- Anchors the central rod of a trunk cable to a steel drawer, so that no pull reaches the fibres. Two per unit, 8,000 a year.
- Datum: the foot, z up, in mm.
- Seat: flat, 14 across, with an M5 screw from below that enters by 6.2.
- Rod: steel or glass fibre, 1.5 to 5 thick, usually 2.5. It arrives horizontally from a gland whose axis is at z 13.75, and should run straight on.
- Pull: 100 N along the rod.
- Headroom: the drawer passes under a hem at z 31.9, with any rod fitted and every screw included.
- The rod must be clamped with a screwdriver from above, and be earthed to the drawer if it is metal.

The piece is a small round pillar with threads at both ends, so I turn it from 10 mm free-cutting steel bar, cross drill it and zinc plate it.

The cross hole is 6 mm, with its axis at z 15.5. A 2.5 mm rod lying on its floor is then centred on z 13.75, in line with the gland. An M5 x 10 screw from above presses the rod on that floor, which is solid: the lower hole stops 3.5 mm beneath it. The screw's head would seat with its tip 0.8 mm off the floor, so even a 1.5 mm rod is gripped first.

The height, 23.3 mm, follows from this. With a 5 mm rod the screw's head stands at 31.2 mm, 0.7 under the hem. The pull gives 100 x 13.75 = 1,375 N·mm, about 15 MPa at the tapped section.

The part in CadQuery (millimetres):

```python
"""Post. Screwed down from below; the top screw presses the cable's strength member on the solid floor of the cross hole"""

import cadquery as cq

POST_D = 10
POST_CHAMFER = 0.5
POST_THREAD, POST_CORE, POST_TAPPED, POST_DRILLED = 5, 4.2, 7.6, 9
POST_CROSS_D, POST_CROSS_Z = 6, 15.5  # a member of 2.5 on the hole's floor lies on the gland's axis
CLAMP_L = 10
CLAMP_GAP = 0.8
POST_H = POST_CROSS_Z - POST_CROSS_D / 2 + CLAMP_GAP + CLAMP_L

mouth = POST_THREAD + 2 * POST_CHAMFER
cross = (
    cq.Workplane("XZ", origin=(0, 0, POST_CROSS_Z))
    .circle(POST_CROSS_D / 2)
    .extrude(POST_D, both=True)
)
post = (
    cq.Workplane("XY")
    .circle(POST_D / 2)
    .extrude(POST_H)
    .edges("%CIRCLE")
    .chamfer(POST_CHAMFER)
    .faces(">Z")
    .workplane()
    .cskHole(POST_THREAD, mouth, 90, POST_H - POST_CROSS_Z)
    .faces("<Z")
    .workplane()
    .cskHole(POST_THREAD, mouth, 90, POST_TAPPED)
    .faces("<Z")
    .workplane()
    .hole(POST_CORE, POST_DRILLED)
    .cut(cross)
)

result = post
```
